- Lower half of a sensing unit that plugs by hand into a drone's hood, one way round only.
- Datum: the vertical axis of the sensor dome in the cover's roof, at the seam with the cover; y to the rear.
- Cover outline: x ±13.3, y -17.5 to 13.3, with side bulges to x ±14.4.
- Hood: a collar at z = -5.4 with a 24 × 5.8 mm hole centred at y = -8.2, and a 1.5 mm keyway 1.2 mm deep on its rear side. Behind it, at y = 9.3, the hood lies about 7 mm below the seam.
- Board: underside at z = -2.9. Eight pins at 2.54 mm pitch hang from it through the hole to z = -15.4, into a 20.7 × 2.5 mm socket whose top is at z = -10.
- Four 3 mm emitters look outward at seam height, one per side.
- Load: a thumb's press anywhere on the roof.
- 200,000 a year.

The pins must not bend when a child plugs the unit in. An ABS spigot therefore surrounds them and reaches z = -15.6, just past their tips. It finds the hood's hole first and then guides the pins to their socket. A key on its rear side stops it from going in back to front. It has 0.15 mm of play all round, and its bore passes over the socket.

A press on the rear of the roof would tilt the unit about the spigot and load the pins. Two feet at the rear, 1.4 mm long, end just above the hood and take that press after a slight tilt.

The shell is 1.05 mm thick. Two screw towers carry the board at its height, with wells for screws from below. Four tabs on the end walls locate the cover. The emitters' holes are cut half into this part at the seam, so the mould needs no slides.

The part in FreeCAD (millimetres):

```python
"""Obstacle base."""

import math

import FreeCAD as App
import Part
from FreeCAD import Vector

WALL = 1.05  # shells and small housings
THIN = 1  # screw seats
RIB = 1
DRAFT = 2
RIB_DRAFT = 0.5
SHUT_DRAFT = 3  # of the feet
LARGE_SCREW = (1.7, 6)
TAB_W = 1.6
TAB_H = 1
UNIT_Y = -18.8
UNIT_BASE_H = 5.4
UNIT_HALF, UNIT_REAR, UNIT_FRONT = 13.3, 13.3, -17.5
BULGE_PLAN = [(12.4, 5.4), (14.4, 3.6), (14.4, -3.6), (12.4, -5.4)]
EMITTERS = ((0, 15.9), (90, 15.1), (180, 15.9), (270, 17.6))  # heading, and how far the tip stands out
EMITTER_D = 3
EMITTER_COLLAR_D, EMITTER_COLLAR_L = 5.3, 1.2  # at the sides and the rear
UNIT_BOARD_Z, UNIT_SCREW = -2.9, (6.2, -2.5)
HEADER_Y = -27
UNIT_SPIGOT = (24, 5.8)
UNIT_SPIGOT_H = 10.2
UNIT_PLAY = 0.3
UNIT_KEY_W, UNIT_KEY_H = 1.5, 1.2  # on its rear side only
UNIT_FOOT, UNIT_FOOT_D, UNIT_FOOT_H = (5, 9.3), 2, 1.4
ORIGIN = Vector(0, 0, 0)
Z_AXIS = Vector(0, 0, 1)


def tan(degrees):
    return math.tan(math.radians(degrees))


def both_sides(half):
    """A whole outline from the points on its +x side."""
    return [*half, *[(-x, y) for x, y in reversed(half) if x]]


def outline(points, inset, z):
    """A closed wire through clockwise points, with its sides set in."""
    points = [Vector(x, y, z) for x, y in points]
    corners = []
    for i, point in enumerate(points):
        before = (point - points[i - 1]).normalize()
        after = (points[(i + 1) % len(points)] - point).normalize()
        n1 = Vector(before.y, -before.x, 0)
        n2 = Vector(after.y, -after.x, 0)
        corners.append(point + (n1 + n2) * (inset / (1 + n1.dot(n2))))
    return Part.makePolygon(corners + corners[:1])


def oblong(x0, x1, y0, y1, z, radius=0):
    if not radius:
        return Part.makePolygon([Vector(x0, y0, z), Vector(x1, y0, z), Vector(x1, y1, z), Vector(x0, y1, z), Vector(x0, y0, z)])
    r = radius
    corners = (
        (x1 - r, y1 - r, 0),
        (x0 + r, y1 - r, 90),
        (x0 + r, y0 + r, 180),
        (x1 - r, y0 + r, 270),
    )
    sides = (
        (Vector(x1 - r, y1, z), Vector(x0 + r, y1, z)),
        (Vector(x0, y1 - r, z), Vector(x0, y0 + r, z)),
        (Vector(x0 + r, y0, z), Vector(x1 - r, y0, z)),
        (Vector(x1, y0 + r, z), Vector(x1, y1 - r, z)),
    )
    edges = []
    for (x, y, start), (a, b) in zip(corners, sides):
        circle = Part.Circle(Vector(x, y, z), Z_AXIS, r)
        edges.append(Part.ArcOfCircle(circle, math.radians(start), math.radians(start + 90)).toShape())
        edges.append(Part.LineSegment(a, b).toShape())
    return Part.Wire(edges)


def drafted_outline(points, inset, z0, z1, angle):
    """The outline, true to size at z0, drawn to z1; its sides lean in by the angle."""
    lean = abs(z1 - z0) * tan(angle)
    return Part.makeLoft([outline(points, inset, z0), outline(points, inset + lean, z1)], True, True)


def drafted_oblong(x0, x1, y0, y1, z0, z1, angle, radius=0):
    """The oblong, true to size at z0, drawn to z1; its sides lean in by the angle."""
    lean = abs(z1 - z0) * tan(angle)
    start = oblong(x0, x1, y0, y1, z0, radius)
    end = oblong(x0 + lean, x1 - lean, y0 + lean, y1 - lean, z1, radius - lean if radius else 0)
    return Part.makeLoft([start, end], True, True)


def rib(x0, x1, y0, y1, root, tip, angle=RIB_DRAFT):
    """A drafted block whose sizes hold at its tip."""
    return drafted_oblong(x0, x1, y0, y1, tip, root, -angle)


def pin(x, y, root, tip, d, angle=RIB_DRAFT):
    """A drafted round post or hole whose diameter holds at its tip."""
    height = abs(tip - root)
    start, way = Vector(x, y, root), Vector(0, 0, math.copysign(1, tip - root))
    if angle:
        return Part.makeCone(d / 2 + height * tan(angle), d / 2, height, start, way)
    return Part.makeCylinder(d / 2, height, start, way)


def along_x(x0, x1, d):
    return Part.makeCylinder(d / 2, x1 - x0, Vector(x0, 0, 0), Vector(1, 0, 0))


def boss_d(screw):
    return screw[0] + 1.8


def well_d(screw):
    return 2 * screw[0] + 0.3


def screw_well(x, y, mouth, joint, screw):
    """A tower that takes a screw from below: its body, and its cuts."""
    body = pin(x, y, mouth + 0.5, joint, boss_d(screw) + 2 * RIB)
    cuts = [pin(x, y, mouth, joint - THIN, well_d(screw)), pin(x, y, joint - THIN, joint, screw[0] + 0.2, 0)]
    return body, cuts


def tab(inside, floor, top=TAB_H, thick=RIB):
    """A rib on a wall whose inner face is at x = inside; it stands over the seam (z = 0) and locates the other half."""
    root = rib(inside - thick - 0.05, inside + 0.3, -TAB_W / 2, TAB_W / 2, floor, 0)
    tongue = Part.makeBox(thick, TAB_W, top, Vector(inside - thick - 0.05, -TAB_W / 2, 0))
    return root.fuse(tongue)


def unit_form(inset=0):
    end = inset - UNIT_BASE_H
    form = drafted_oblong(inset - UNIT_HALF, UNIT_HALF - inset, UNIT_FRONT + inset, UNIT_REAR - inset, 0, end, DRAFT, max(1 - inset, 0.3))
    parts = [drafted_outline(both_sides(BULGE_PLAN), inset, 0, end, DRAFT)]
    if not inset:
        below = Part.makeBox(40, 40, 10, Vector(-20, -20, -10))
        for way, face in ((0, BULGE_PLAN[1][0]), (90, UNIT_REAR), (180, BULGE_PLAN[1][0])):
            collar = along_x(face - WALL / 2, face + EMITTER_COLLAR_L, EMITTER_COLLAR_D)
            parts.append(collar.rotated(ORIGIN, Z_AXIS, way).common(below))
    return form.multiFuse(parts).removeSplitter()


def emitter_holes():
    return [along_x(9, 20, EMITTER_D + 0.2).rotated(ORIGIN, Z_AXIS, heading) for heading, _ in EMITTERS]


floor = WALL - UNIT_BASE_H
base = unit_form().cut(unit_form(WALL))
for hole in emitter_holes():
    base = base.cut(hole)

for side in (1, -1):
    tower, cuts = screw_well(side * UNIT_SCREW[0], UNIT_SCREW[1], -UNIT_BASE_H, UNIT_BOARD_Z, LARGE_SCREW)
    base = base.fuse(tower)
    for cut in cuts:
        base = base.cut(cut)

tabs = []
for heading, inside in ((90, UNIT_REAR - WALL), (270, -UNIT_FRONT - WALL)):
    for y in (7, -7):
        tabs.append(tab(inside, floor).translated(Vector(0, y, 0)).rotated(ORIGIN, Z_AXIS, heading))
base = base.multiFuse(tabs).removeSplitter()

# the spigot shrouds the pins, and finds first the hood's keyed hole and then their socket
tip = -UNIT_BASE_H - UNIT_SPIGOT_H
spigot_y = HEADER_Y - UNIT_Y
grow = -UNIT_PLAY / 2
x, y, key = UNIT_SPIGOT[0] / 2 + grow, UNIT_SPIGOT[1] / 2 + grow, UNIT_KEY_W / 2 + grow
spigot = drafted_oblong(-x, x, spigot_y - y, spigot_y + y, -UNIT_BASE_H, tip, RIB_DRAFT, 1.55 + grow)
spigot_key = drafted_oblong(-key, key, spigot_y, spigot_y + y + UNIT_KEY_H, -UNIT_BASE_H, tip, RIB_DRAFT)
spigot = spigot.fuse(spigot_key).removeSplitter()

grow = -UNIT_PLAY / 2 - WALL - 0.1
x, y = UNIT_SPIGOT[0] / 2 + grow, UNIT_SPIGOT[1] / 2 + grow
bore = drafted_oblong(-x, x, spigot_y - y, spigot_y + y, tip, floor, RIB_DRAFT, 1.55 + grow)

base = base.fuse(spigot).cut(bore).removeSplitter()
base = base.makeChamfer(0.3, [e for e in base.Edges if e.CenterOfMass.z < tip + 0.01])

# a press on the unit's rear goes to the hood, not into the pins
feet = [pin(side * UNIT_FOOT[0], UNIT_FOOT[1], -UNIT_BASE_H, -UNIT_BASE_H - UNIT_FOOT_H, UNIT_FOOT_D, SHUT_DRAFT) for side in (1, -1)]
base = base.multiFuse(feet).removeSplitter()

result = base
Part.show(result)
```
